A servo motor's front bearing has to be held from outside by a removable piece that also carries the shaft's oil seal. Take the flange's mounting face as datum, depths running into the motor. The flange offers a 106.6 mm bore whose floor lies at 5.5 mm, then an 85 mm bore in which the bearing's outer ring starts at 12 mm. Four M4 threads lie in that floor on a 95 mm circle, at 45° and every 90°. Nothing may stand more than 3.2 mm in front of the datum. The seal is 62 mm outside and 7 mm wide, with its front at 1.5 mm. A circlip on the shaft, up to 56 mm across, has its front at 10.25 mm. The shaft can push the bearing outward with 690 N. Gearbox oil stands in front, the joint must be tight, and a fitter must be able to get the piece out again. We need 20,000 a year.

The piece has to press on the bearing, not on the flange. Its nose therefore reaches the outer ring while its rim stays 0.3 mm off the flange's floor, so the four screws' force goes into the ring. Each screw sees only 690 / 4 = 173 N from the shaft.

It is die-cast in A380 and turned where it fits: the 62 mm seal seat from the front, the nose from behind. The nose runs with 0.04 mm of play on diameter and carries a groove for a 2 mm O-ring. A lip behind the seal stops it at its depth and ends 0.55 mm short of the circlip.

Round pockets in the front face sink the screw heads, and long ones lie between them; all leave a 3.2 mm floor. Two of the long ones have M4 threads in it. Screws driven through them push on the flange and jack the cap out against the grip of its O-ring.

CAD program (CadQuery, mm):

```python
"""Bearing cap."""

from math import cos, radians, sin, tan
import cadquery as cq

stock, lead_in = 0.6, 0.5
play = 0.02
m4_hole = 4.5
groove_w = 2.8
groove_depth = 1.6
groove_land = 1.8
front_od = 85
front_z = -12
front_lip_r = 38.5
cap_r = 53
cap_face = 2.7
cap_seat = -5.5
cap_sole = cap_seat + 0.3  # stays off its seat, so that the cap's nose clamps the bearing
cap_recess_d, cap_recess = 76, 3
cap_screw_r = 47.5
cap_pocket_z = -2
cap_jack_angles = (19, 199)  # two M4 threads in the pockets' floors, to jack the cap off the flange
seal_od, seal_w, seal_z = 62, 7, -1.5


def polar(r, angle):
    return r * cos(radians(angle)), r * sin(radians(angle))


cap_places = [polar(cap_screw_r, 45 + 90 * k) for k in range(4)]
cap_jack_places = [polar(cap_screw_r - 1.5, a) for a in cap_jack_angles]


def section(points):
    """A half section through the axis, from corners (r, z) or (r, z, fillet)."""
    corners = [p[:2] for p in points]
    half = cq.Sketch().polygon([*corners, corners[0]])
    for r, z, radius in (p for p in points if len(p) == 3):
        half = half.reset().vertices(cq.selectors.NearestToPointSelector((r, z, 0))).fillet(radius)
    return cq.Workplane("XZ").placeSketch(half.reset())


def turn(half, angle=360):
    """A half section revolved about the axis."""
    return half.revolve(angle, (0, 0, 0), (0, 1, 0))


def turned_off(contour, side):
    """What the lathe takes off a contour, on its front (+1) or rear (-1) side."""
    air = side * max(side * z for _, z in contour) + side * 2
    return section([*contour, (contour[-1][0], air), (contour[0][0], air)])


def band(r0, r1, z0, z1):
    return section([(r0, z0), (r1, z0), (r1, z1), (r0, z1)])


def ring_groove(r, face, side):
    """Root radius and flanks of the O-ring groove in a spigot."""
    return r - groove_depth, face + side * groove_land, face + side * (groove_land + groove_w)


def groove_section(groove):
    return band(groove[0], groove[0] + groove_depth + 1, *groove[1:])


front_r = front_od / 2
seal_r, seal_back, cap_floor = seal_od / 2, seal_z - seal_w, cap_face - cap_recess
cap_lip_r, cap_lip_z = seal_r - 2, seal_back - 1.2
cap_bore = [(seal_r + lead_in, cap_floor), (seal_r, cap_floor - 1), (seal_r, seal_back), (cap_lip_r - 1, seal_back)]
cap_back = [(front_lip_r - 1, front_z), (front_r - lead_in, front_z), (front_r - play, front_z + lead_in), (front_r - play, cap_sole), (cap_r + 1, cap_sole)]
cap_groove = ring_groove(front_r, cap_seat, -1)


def round_pocket(angle=360):
    """A drafted round pocket on the axis, or a sector of it."""
    floor_r = 4 - (cap_face - cap_pocket_z) * tan(radians(4))
    return turn(section([(0, cap_pocket_z), (floor_r, cap_pocket_z), (4, cap_face), (0, cap_face)]), angle)


def arc_pocket(r, start, sweep):
    """A drafted pocket along an arc about the axis, with round ends."""
    floor_r = 4 - (cap_face - cap_pocket_z) * tan(radians(4))
    middle = turn(section([
        (r - floor_r, cap_pocket_z), (r + floor_r, cap_pocket_z), (r + 4, cap_face), (r - 4, cap_face)]), sweep)
    end = round_pocket(180)
    first = end.rotate((0, 0, 0), (0, 0, 1), 180).translate((r, 0, 0))
    last = end.translate((r, 0, 0)).rotate((0, 0, 0), (0, 0, 1), sweep)
    return middle.union(first).union(last).rotate((0, 0, 0), (0, 0, 1), start)


def cap_casting():
    casting = turn(section([
        (cap_lip_r, cap_lip_z), (cap_lip_r + 0.2, seal_back + stock), (seal_r - 0.8, seal_back + stock), (seal_r - 0.3, cap_floor),
        (cap_recess_d / 2 - 0.3, cap_floor, 0.8), (cap_recess_d / 2, cap_face, 0.5), (cap_r - 0.3, cap_face, 0.5), (cap_r, cap_sole - stock),
        (front_r + 0.7, cap_sole - stock, 0.8), (front_r + 0.4, front_z - stock), (front_lip_r, front_z - stock),
        (front_lip_r - 0.5, cap_floor - 4, 1), (seal_r + 3.4, cap_floor - 4, 1), (seal_r + 3, cap_lip_z)]))
    for x, y in cap_places:
        casting = casting.cut(round_pocket().translate((x, y, 0)))
    for k in range(4):
        for start in (-32, 6):
            casting = casting.cut(arc_pocket(cap_screw_r - 1.5, 90 * k + start, 26))
    return (
        casting.faces("|Z")
        .filter(lambda f: abs(f.Center().z - cap_pocket_z) < 0.01 and len(f.Edges()) > 1)
        .edges()
        .fillet(1)
    )


cap = (
    cap_casting()
    .cut(turn(turned_off(cap_bore, 1)))
    .cut(turn(turned_off(cap_back, -1)))
    .cut(turn(groove_section(cap_groove)))
    .copyWorkplane(cq.Workplane("XY", origin=(0, 0, cap_face)))
    .pushPoints(cap_places)
    .hole(m4_hole)
    .pushPoints(cap_jack_places)
    .hole(4)
)

result = cap
```
